Under a cargo drone, a turning hook closes from below under a 5 mm rope sling. We need the front cheek of that release. It must keep the sling in place sideways while the hook turns away, guide a new sling in, and carry one end of the hook's shaft.

Datum is the shaft's axis, y up. The shaft runs in a bearing 10 x 19 x 5 mm, pressed in from the hook's side. The hook's finger sweeps radii from 20 to 30 mm, and the sling rests on it at y = -20. The cheek hangs on a 12 mm thick body by M5 bolts at x = ±15, y = 40. On the front it carries a rubber plate 34 mm wide, with M3 screws at x = ±11.5, y = -23.

The load is 600 N, shared with a rear cheek. Rope grit and rain; 100 a year.

A slot 9 mm wide gives the 5 mm rope easy passage but little room to wander. It ends at y = -12. The rope's top lies at -15, so the rope hangs on the finger and not on the cheek.

Below the finger's sweep, from y = -30 to -46, the slot flares to 22 mm, so a sling offered from below finds its way in.

Sharp edges on the slot and its mouth could cut the loaded sling as it swings or drops. So they are rounded to 1 mm on both faces, and the rounding runs on round the whole outline. Seen from the front, the mouth's four corners have a radius of 1.5 mm, which leaves room for the 1 mm on the faces. Between the slot's rounding and the bearing's lead-in, 1.2 mm of the inner face remains. The rear cheek's slot holds the same rope, so I ask its designer to round those edges to 1 mm too.

The bearing sets the thickness: 5 mm of seat plus a 1 mm lip behind it makes 6 mm. The lip's 16 mm hole leaves the inner ring free. The seat is bored 18.99 mm, a light press.

Half of 600 N is little for this section, but the slot's edges see gritty rope, so I choose 7075 and anodise it. The bearing's seat is masked for this: a film of 25 µm would narrow it by about 0.025 mm, to 18.965 mm, and that is no longer a light press. The model notes the mask at the seat's size. The cheek is 48 mm wide round the bearing and 34 mm below, to match the rubber plate. Seat and outline are milled from the inner face in one set-up, which keeps the slot true to the shaft. The front edges are rounded in a second.

The model, in OpenSCAD:

```openscad
// Front guard.

$fn = 96;

BEARING_PRESS = 0.01; // M7 seats
RELEASE_END = -20;
GUARD_W = 48;
GUARD_T = 6;
GUARD_TAB = [34, -46];
GUARD_NOTCH = [9, -12];
GUARD_BOLT = [15, 40];
GUARD_MOUTH = [22, 16]; // the notch flares below the finger's path
// radii that spare the sling: edges on both faces, and the mouth's corners
GUARD_EDGE = 1;
GUARD_CORNER = 1.5;
KEEPER_HOLES = [[-11.5, -23], [11.5, -23]];
BEARING_6800 = [10, 19, 5];
BOTH = [1, -1];

GUARD_HOLES = [for (s = BOTH) [s * GUARD_BOLT[0], GUARD_BOLT[1]]];
GUARD_SEAT = BEARING_6800[1] - BEARING_PRESS; // masked when the guard is anodised

top = GUARD_BOLT[1] + 8;
bolt = 5.1;
thread = 3;
tab = GUARD_TAB[0];
end = GUARD_TAB[1];
edge_steps = 8;
eps = 0.01;

// Right half of the outline, from the top of the notch round to the top edge: x, y, corner radius
half = [
    [GUARD_NOTCH[0] / 2, GUARD_NOTCH[1], GUARD_NOTCH[0] / 2],
    [GUARD_NOTCH[0] / 2, end + GUARD_MOUTH[1], GUARD_CORNER],
    [GUARD_MOUTH[0] / 2, end, GUARD_CORNER],
    [tab / 2, end, 4],
    [tab / 2, RELEASE_END - 8, 4],
    [GUARD_W / 2, RELEASE_END, 4],
    [GUARD_W / 2, top, 4]
];

function xy(p) = [p[0], p[1]];
function flip(p) = [-p[0], p[1]];

// The arc that rounds corner p between a and b, moved into the material by inset
function corner(a, p, b, r, inset) =
    let (
        e = p - a,
        f = b - p,
        turn = atan2(cross(e, f), e * f),
        side = sign(turn) * r,
        start = atan2(e[1], e[0]) - 90,
        middle = start + turn / 2,
        centre = p - side / cos(turn / 2) * [cos(middle), sin(middle)],
        n = ceil($fn * abs(turn) / 360)
    )
    [for (i = [0:n])
        let (angle = start + turn * i / n)
        centre + (side - inset) * [cos(angle), sin(angle)]];

// The whole outline, counterclockwise
function outline(inset) =
    let (
        last = len(half) - 1,
        right = [for (i = [0:last])
            let (
                p = xy(half[i]),
                a = i == 0 ? flip(p) : xy(half[i - 1]),
                b = i == last ? flip(p) : xy(half[i + 1])
            )
            each corner(a, p, b, half[i][2], inset)]
    )
    concat(right, [for (i = [len(right) - 1:-1:1]) flip(right[i])]);

// The plate, with its outer edges rounded on both faces
module plate() {
    quarter = [for (i = [0:edge_steps])
        let (angle = 90 * i / edge_steps)
        [GUARD_EDGE * (1 - sin(angle)), GUARD_EDGE * (1 - cos(angle))]];
    levels = concat(
        quarter,
        [for (i = [edge_steps:-1:0]) [quarter[i][0], GUARD_T - quarter[i][1]]]
    );
    n = len(outline(0));
    m = len(levels);
    points = [for (level = levels) each
        [for (p = outline(level[0])) [p[0], p[1], level[1]]]];
    sides = [for (k = [0:m - 2], i = [0:n - 1])
        let (j = (i + 1) % n, low = k * n, high = low + n)
        each [[low + i, high + i, high + j], [low + i, high + j, low + j]]];

    polyhedron(
        points = points,
        faces = concat(
            [[for (i = [0:n - 1]) i]],
            sides,
            [[for (i = [n - 1:-1:0]) (m - 1) * n + i]]
        ),
        convexity = 6
    );
}

module bore(d, depth) {
    translate([0, 0, -eps])
        cylinder(d = d, h = depth + eps);
}

module lead_in(d, size) {
    translate([0, 0, -eps])
        cylinder(r1 = d / 2 + size + eps, r2 = d / 2, h = size + eps);
}

module holes(d, places) {
    for (p = places)
        translate([p[0], p[1], -eps])
            cylinder(d = d, h = GUARD_T + 2 * eps);
}

difference() {
    plate();
    holes(bolt, GUARD_HOLES);
    holes(16, [[0, 0]]);
    holes(thread, KEEPER_HOLES);
    bore(GUARD_SEAT, BEARING_6800[2]);
    lead_in(GUARD_SEAT, 0.3);
}
```
